Lower half of the gearbox that turns a floor robot's side brush. Both sides of the robot take the same piece; 200,000 are needed a year.

Datum: the brush's axis and the inside floor of the box. The gears lie in line toward the motor.
- Output gear: on the axis, 25.7 mm over its teeth. Its shaft leaves downward through a bronze bush 7 × 10 × 5.
- Idler: 15 mm along, 30.7 mm over its teeth, on a 2 mm steel pin that the cover also holds. In a jam the pin carries about 19 N.
- Motor pinion: 32.5 mm along; the motor stands on the cover, shaft down.
- The cover closes the box 9 mm up.
- Chassis: a collar of 13.9 mm bore round the axis, its top 2.4 mm below datum; floor 5 mm below datum; three screw posts with tops 7 mm above datum, at (−19, 0) and (29, ±18), for 2.6 mm screws.
- Hair and dust come from below.

Three shafts have to stay in line while the chassis takes the torque. I mould the case in ABS as a tub with a 2 mm floor and walls of about 1.7 mm, its plan following the gears.

A neck of 13.6 mm round the bush drops into the chassis's collar with 0.15 mm to spare on each side, so the brush is centred by its own bearing. The idler's pin is pressed 3.4 mm deep; 19 N on 2 × 3.4 mm is a mean of 2.8 MPa at most, as the cover holds the other end. Alone, this end would also have to resist the tilt: the gears push about 5 mm from the middle of the hole, and the pressure at its mouth would reach about 27 MPa. A small boss under the floor gives that depth and still clears the chassis by 0.5 mm.

A 2 mm flange at the rim has three ears that rest on the posts. Their 3 mm holes go straight through, so the same screws can clamp cover, case and chassis. The plan is symmetrical about the line of the gears, and that lets one mould serve both sides.

CAD program (CadQuery, mm):

```python
"""Brush case. z = 0 is the ground under the robot; the brief's datum, the inside floor, lies at z = 17. x runs from the brush's axis toward the motor."""

import math
import cadquery as cq

WALL = 2
DRAFT = 1
CORNER_R = WALL / 2
CLEAR_D = 3
PIN_D = 2
BRUSH_STAGES = [(0.5, 10, 60), (0.5, 10, 50)]
BRUSH_CASE_Z = (15, 17, 26, 28)  # underside, floor, rim, top of the cover
BRUSH_EARS = [(-19, 0), (29, 18), (29, -18)]  # along and across the heading
BRUSH_BUSH = (10, 7, 5)
BRUSH_NECK_D = 13.6
BRUSH_NECK_Z = 12.5


def polar(r, degrees, about=(0, 0)):
    return about[0] + r * math.cos(math.radians(degrees)), about[1] + r * math.sin(math.radians(degrees))


def belted(workplane, circles, grow=0):
    """The outline of a belt round circles (x, y, r) that are listed anticlockwise."""
    circles = [(x, y, r + grow) for x, y, r in circles]
    pairs = list(zip(circles, circles[1:] + circles[:1]))
    ways = [math.degrees(math.atan2(b[1] - a[1], b[0] - a[0]) - math.acos((a[2] - b[2]) / math.dist(a[:2], b[:2]))) for a, b in pairs]
    belt = workplane.moveTo(*polar(circles[0][2], ways[-1], circles[0]))
    for k, (a, b) in enumerate(pairs):
        middle = ways[k - 1] + ((ways[k] - ways[k - 1]) % 360) / 2
        belt = belt.threePointArc(polar(a[2], middle, a), polar(a[2], ways[k], a))
        belt = belt.lineTo(*polar(b[2], ways[k], b))
    return belt.close()


def level(z):
    return cq.Workplane("XY", origin=(0, 0, z))


def downward(z):
    return cq.Workplane(cq.Plane((0, 0, z), (1, 0, 0), (0, 0, -1)))


def turned(profile, x=0, y=0):
    """A profile of (radius, height) turned about an upright axis."""
    return cq.Workplane("XZ", origin=(x, y, 0)).polyline(profile).close().revolve(360, (0, 0, 0), (0, 1, 0))


def pin_hole(x, y, d, mouth, bottom):
    """A hole for a steel pin, with a lead-in."""
    lead = math.copysign(0.3, bottom - mouth)
    return turned([(0, mouth), (d / 2 + 0.3, mouth), (d / 2, mouth + lead), (d / 2, bottom), (0, bottom)], x, y)


def centres(stage):
    return stage[0] * (stage[1] + stage[2]) / 2


def bush_seat(d, mouth, bottom):
    """A press seat with a lead-in; only its last 2.5 mm are parallel. It runs right through the neck, without a shoulder: the press fit holds the bush, and the gear lies over it."""
    r = d / 2 - 0.04
    return turned([(0, mouth), (r + 0.4, mouth), (r + 0.07, mouth - 0.4), (r, bottom + 2.5), (r, bottom), (0, bottom)])


BRUSH_IDLER = (centres(BRUSH_STAGES[1]), 0)
BRUSH_MOTOR = (BRUSH_IDLER[0] + centres(BRUSH_STAGES[0]), 0)
BRUSH_CIRCLES = [(0, 0, 15.1), (*BRUSH_IDLER, 17.6), (*BRUSH_MOTOR, 13.4), (*BRUSH_IDLER, 17.6)]


def brush_flange(z):
    flange = belted(level(z), BRUSH_CIRCLES).extrude(WALL)
    for x, y in BRUSH_EARS:
        flange = flange.union(belted(level(z), [(x, y, 3.2), (0.7 * x + 3, 0.6 * y, 5)]).extrude(WALL))
    return flange


def brush_case_room():
    _, floor, rim, _ = BRUSH_CASE_Z
    room = belted(downward(rim), BRUSH_CIRCLES, -1.7).extrude(rim - floor, taper=DRAFT)
    return room.faces("<Z").edges().fillet(CORNER_R)


def make_brush_case():
    under, floor, rim, _ = BRUSH_CASE_Z
    neck = level(BRUSH_NECK_Z).circle(BRUSH_NECK_D / 2).extrude(under - BRUSH_NECK_Z)
    boss = level(under - 2.5).center(*BRUSH_IDLER).circle(5 / 2).extrude(2.5)
    ear_holes = level(rim - WALL).pushPoints(BRUSH_EARS).circle(CLEAR_D / 2).extrude(WALL)
    return (
        belted(downward(rim - WALL), BRUSH_CIRCLES, -0.05)
        .extrude(rim - WALL - under, taper=DRAFT)
        .union(brush_flange(rim - WALL))
        .union(neck)
        .union(boss)
        .cut(brush_case_room())
        .cut(bush_seat(BRUSH_BUSH[0], floor, BRUSH_NECK_Z))
        .cut(pin_hole(*BRUSH_IDLER, PIN_D - 0.03, floor, floor - 3.4))
        .cut(ear_holes)
    )


result = make_brush_case()
```
